- Carries the piston's force out of an air cylinder to the load: 3,117 N push, 2,803 N pull, up to 1 m/s. The tip also sees 30 N sideways, up to 143.5 mm from the bush's centre.
- Datum: the outer tip; all distances run inward.
- Tip: M18 × 1.5 external thread for the customer's fitting and a lock nut. The fitter must be able to hold the rod against turning.
- A 20 mm H7 bush and nitrile lips rub it between 56 and 149 mm. Both go on over the tip, already in their cover.
- Cushion sleeve: slides over the 20 mm shaft; its 4 mm flange, 14 mm bore, seats at 171.5 mm.
- Piston: 14 mm bore, clamped from 175.5 to 193.5 mm.
- Piston nut: M12 × 1.25, threaded from 199.5 to 212 mm. Three O-rings of 14 mm bore seal on the rod: in the cushion sleeve at 173.5 to 175.5 mm, in the piston at 183.5 to 185.5 mm and in the nut at 193.5 to 195.5 mm.
- Quantity: 6,000 a year.

C45 bar is turned at both ends. The shaft is then ground to 19.93 mm, hard chromed and polished, because lips and bush run on it.

Stress is low. The 17 mm neck behind the M18 thread sees 3,117 / 227 = 14 MPa, and the M12 thread 2,803 / 92 = 30 MPa. The side load bends the shaft with 30 × 143.5 / 777 = 5.5 MPa.

The inner end steps down at 171.5 mm to a 13.96 mm seat. The push goes through this shoulder and the pull through the nut's thread. The seat runs on to 195.9 mm, just past the last O-ring, and a cone then drops to 12 mm. O-rings pass clear over the thread and climb the cone without being cut.

Two flats, 18 mm across, take a spanner. They end at 43 mm in a 20° slope, which runs out at 45.7 mm, 10.3 mm short of where the scraper rubs. A square step there would stand 0.97 mm high and could cut the seal's lips as these go on over the tip. For the same reason the flats' edges are rounded to a 0.5 mm radius ahead of chroming. The edges are so blunt that this takes off at most 0.03 mm, and the model leaves it out.

The part in OpenSCAD (millimetres):

```openscad
// Piston rod.

$fn = 96;

STROKE = 75;
BODY_L = 90 + STROKE;
COVER_L = 27;
TUBE_L = BODY_L - COVER_L;
END_WALL = 26;
BORE_L = TUBE_L - END_WALL;
LEAD = 0.3;
PISTON_L = 22;
HUB_BORE = 14;
DISH_L = 2;
BUMPER_PROUD = 1.5;
PISTON_X = COVER_L + BORE_L - BUMPER_PROUD - PISTON_L;  // its front face, retracted
SLEEVE_FLANGE = 4;
NUT_D = 12;
// the chrome takes 0.03 of the play
ROD_D = 20;
ROD_PLAY = 0.07;
ROD_OUT = 58;
END_D = 18;
END_THREAD = 32;
NECK_D = 17;
NECK_L = 2.2;
TAPER_L = 2.6;
ROD_FLATS = 18;
ROD_FLATS_END = 43;
ROD_FLATS_SLOPE = 2.75;  // from the flats' end up to ROD_D, at 20 degrees, to lead the seal's lips over
THREAD_EDGE = 1;
SHOULDER_Z = ROD_OUT + PISTON_X + DISH_L - SLEEVE_FLANGE;
STUB_PLAY = 0.04;
STUB_L = 40.5;
// the O-rings pass clear over the thread and climb this cone to their seat
STUB_SEAT = 24.4;
STUB_CONE = 2.1;

shaft = ROD_D - ROD_PLAY;
stub = HUB_BORE - STUB_PLAY;
end = SHOULDER_Z + STUB_L;

// Half of a round piece's section, from [diameter, z] corners.
module half_section(points) {
    polygon([for (p = points) [p[0] / 2, p[1]]]);
}

module rod() {
    difference() {
        rotate_extrude()
            half_section([
                [0, 0],
                [END_D - 2 * THREAD_EDGE, 0],
                [END_D, THREAD_EDGE],
                [END_D, END_THREAD - (END_D - NECK_D) / 2],
                [NECK_D, END_THREAD],
                [NECK_D, END_THREAD + NECK_L],
                [shaft, END_THREAD + NECK_L + TAPER_L],
                [shaft, SHOULDER_Z - LEAD],
                [shaft - 2 * LEAD, SHOULDER_Z],
                [stub, SHOULDER_Z],
                [stub, SHOULDER_Z + STUB_SEAT],
                [NUT_D, SHOULDER_Z + STUB_SEAT + STUB_CONE],
                [NUT_D, end - THREAD_EDGE],
                [NUT_D - 2 * THREAD_EDGE, end],
                [0, end],
            ]);

        // spanner flats; their edges are rounded to a 0.5 radius before chroming, too little to draw
        for (side = [0, 1])
            mirror([side, 0, 0])
                rotate([90, 0, 0])
                    linear_extrude(height = 2 * ROD_D / 2, center = true)
                        polygon([
                            [ROD_FLATS / 2, END_THREAD],
                            [ROD_D / 2, END_THREAD],
                            [ROD_D / 2, ROD_FLATS_END + ROD_FLATS_SLOPE],
                            [ROD_FLATS / 2, ROD_FLATS_END],
                        ]);
    }
}

rod();
```
